The motor shaft of a robot joint turns at up to 2,400 rpm round a 19 mm cable tube and carries 3.5 N m at most; 200 a year. From its front end it carries a gear's wave generator (24 mm bore) at 0 to 10 mm, ball bearings 25 x 37 x 7 at 13 to 20 and 65 to 72, a magnet rotor (28.05 mm bore) at 24 to 62, and a magnetic ring (24 mm bore) that ends at 84.5. Between 77 and 81 mm sits a brake clutch, whose two discs have 24.3 mm bores with flats 22.6 mm apart and are pushed rearward by a 480 N spring standing on the rear bearing; the magnetic ring must go on without force, since the bearings are already in place.

Everything slides on from one end or the other, so the shaft is thickest in the middle: 28 mm under the rotor, 25 at the bearings and 24 at the ends. The two steps locate the bearings. It is turned from thick C45 tube in two chuckings, and the seats are ground.

The 20 mm bore clears the cable tube by half a millimetre all round. At the front, 24.03 mm gives the wave generator a light press fit. At the rear the shaft is 23.96 mm, so the magnetic ring slips on and is bonded, and no press force goes through the bearings.

Two flats, 22.4 mm apart, drive the clutch discs. A 22.9 mm groove holds a circlip against the 480 N spring, which keeps that force within the shaft. The wall is thinnest at the flats, 1.2 mm, where 3.5 N m gives only about 4 MPa of shear.

The part in build123d (millimetres):

```python
"""Large rotor shaft, drawn in its joint's place: its front end is at z = 39, its rear end at z = 123.5."""

from typing import NamedTuple
from build123d import *

class JointSize(NamedTuple):
    """A joint module along +z, from the output face of its housing to the top of its cap. The limb leaves toward +x."""

    d: float
    wall: float
    length: float
    seam: tuple  # housing's slanted end below the cap's top: at the limb, opposite
    cap_rim: tuple  # the cap's rim, likewise
    bore: float  # outside of output bearing and circular spline
    bearing_z: float
    bearing_w: float
    race: float
    hub: float  # the inner ring's foot, between the flange's screws
    pilot: float
    cup_d: float
    cup_z: float
    cup_boss: float
    gear_end: float
    wave_w: float
    flange_t: float
    rib_t: float
    carrier_d: float
    stator_d: float
    stator_l: float
    rotor_d: float
    ball: tuple  # rotor bearing: bore, outside, width, outside of the inner ring
    tube: tuple  # outside, bore
    star_r: float
    clutch: tuple  # outside of the friction discs, the circlip's groove, the spring's force in N
    pin_d: float
    post_r: float
    port_t: float
    gear_screws: tuple  # thread, count, circle, length
    cup_screws: tuple
    ring_screws: tuple
    port_screws: tuple
    carrier_screw: tuple  # thread, length
    gear_dowel: tuple  # diameter, length
    port_dowel: tuple
    terminal: float  # the hole under the screw of a supply terminal
    lead: float  # outside of a motor's lead
    phases: tuple  # the motor's leads: distance from the axis, pitch

    @property
    def bearing_end(self): return self.bearing_z + self.bearing_w
    @property
    def seat(self): return self.gear_end + self.flange_t
    @property
    def rib_end(self): return self.seat + self.rib_t
    @property
    def front_ball(self): return self.gear_end + 2
    @property
    def stator_z(self): return self.front_ball + self.ball[2] + 2
    @property
    def rear_ball(self): return self.stator_z + self.stator_l + 1
    @property
    def shield_z(self): return self.rear_ball + 2
    @property
    def shield_top(self): return self.shield_z + SHIELD_T
    @property
    def pin_z(self): return self.shield_top + self.pin_d / 2 + 0.8
    @property
    def star_z(self): return self.pin_z - STAR_T / 2
    @property
    def neck_z(self): return self.star_z - DISC_T - 0.8
    @property
    def clip_z(self): return self.star_z + STAR_T + DISC_T
    @property
    def shaft_top(self): return self.board_z - READ_GAP
    @property
    def standoff(self): return self.pin_d / 2 + 9
    @property
    def board_z(self): return self.shield_top + self.standoff
    @property
    def board_top(self): return self.board_z + BOARD_T
    @property
    def tube_end(self): return self.board_top + READ_GAP + CODE_RING_T
    @property
    def port_d(self): return self.bore - 2
    @property
    def ring_bore(self): return self.cup_d + 2
    @property
    def spigot(self): return self.bore - 3
    @property
    def throat(self): return self.port_screws[2] - 3 * self.port_screws[0]
    @property
    def shaft_end(self): return self.ball[0] - 1
    @property
    def shaft_flat(self): return self.shaft_end / 2 - 0.8
    @property
    def shaft_mid(self): return self.ball[0] + 3
    @property
    def stock(self): return 2.5 if self.d > 100 else 2
    @property
    def lane(self): return (self.carrier_d + 1 + self.d - 2 * self.wall) / 4


LARGE = JointSize(d=146, wall=5, length=150, seam=(13, 62), cap_rim=(10, 55), bore=134, bearing_z=6, bearing_w=15, race=104, hub=103, pilot=34,
                  cup_d=82, cup_z=6, cup_boss=9, gear_end=50, wave_w=11, flange_t=6, rib_t=10, carrier_d=108, stator_d=94, stator_l=42, rotor_d=56,
                  ball=(25, 37, 7, 28.8), tube=(19, 16), star_r=26, clutch=(34, 22.9, 480), pin_d=6, post_r=62, port_t=10,
                  gear_screws=(5, 12, 122, 55), cup_screws=(8, 6, 56, 25), ring_screws=(5, 8, 94, 30), port_screws=(6, 8, 116, 20),
                  carrier_screw=(4, 45), gear_dowel=(5, 45), port_dowel=(6, 16), terminal=4.3, lead=3, phases=(34, 7))
SHIELD_T = 8
BOARD_T = 1.6
STAR_T = 2
DISC_T = 1
CLIP_T = 1.2
READ_GAP = 2.5
CODE_RING_T = 3.5
PRESS = 0.03
CENTRE = 0.04


def slab(xs, ys, zs, mode=Mode.ADD):
    add(Solid.make_box(abs(xs[1] - xs[0]), abs(ys[1] - ys[0]), abs(zs[1] - zs[0]), Plane((min(xs), min(ys), min(zs)))), mode=mode)


def polygon(points, plane=Plane.XY):
    """A face through the points; a third number breaks that corner with a 45 degree chamfer."""
    corners = []
    for before, here, after in zip(points[-1:] + points[:-1], points, points[1:] + points[:1]):
        p = Vector(here[:2])
        corners += [p + (Vector(q[:2]) - p).normalized() * here[2] for q in (before, after)] if len(here) > 2 else [p]
    if sum(a.X * b.Y - b.X * a.Y for a, b in zip(corners, corners[1:] + corners[:1])) < 0:
        corners.reverse()
    return plane * Face(Wire.make_polygon(corners))


def half_section(points):
    """The face to revolve about z, from (diameter, z) or (diameter, z, chamfer)."""
    return polygon([(p[0] / 2, *p[1:]) for p in points], Plane.XZ)


def make_ring(outside, bore, z0, z1):
    with BuildPart() as ring:
        revolve(half_section([(bore, z0), (outside, z0), (outside, z1), (bore, z1)]), Axis.Z)
    return ring.part


def shaft_profile(j):
    z0, z1, bore = j.gear_end - j.wave_w, j.shaft_top, j.tube[0] + 1
    end, tail, seat, ball_end = j.shaft_end + PRESS, j.shaft_end - CENTRE, j.ball[0] + 0.01, j.front_ball + j.ball[2]
    return [(bore, z0), (end, z0, 0.4), (end, j.gear_end - 1), (seat, j.gear_end - 1, 0.2), (seat, ball_end), (j.shaft_mid, ball_end, 0.3), (j.shaft_mid, j.rear_ball, 0.3),
            (seat, j.rear_ball), (seat, j.neck_z, 0.2), (tail, j.neck_z), (tail, z1, 0.4), (bore, z1)]


def clip_groove(j):
    """DIN 471: diameter, from and to."""
    return j.clutch[1], j.clip_z - 0.1, j.clip_z + CLIP_T


j = LARGE

with BuildPart() as shaft:
    revolve(half_section(shaft_profile(j)), Axis.Z)
    add(make_ring(j.d, *clip_groove(j)), mode=Mode.SUBTRACT)
    for s in (1, -1):
        slab((s * j.shaft_flat, s * j.d), (-j.d, j.d), (j.neck_z, j.length), Mode.SUBTRACT)  # drive the friction discs

result = shaft.part
```
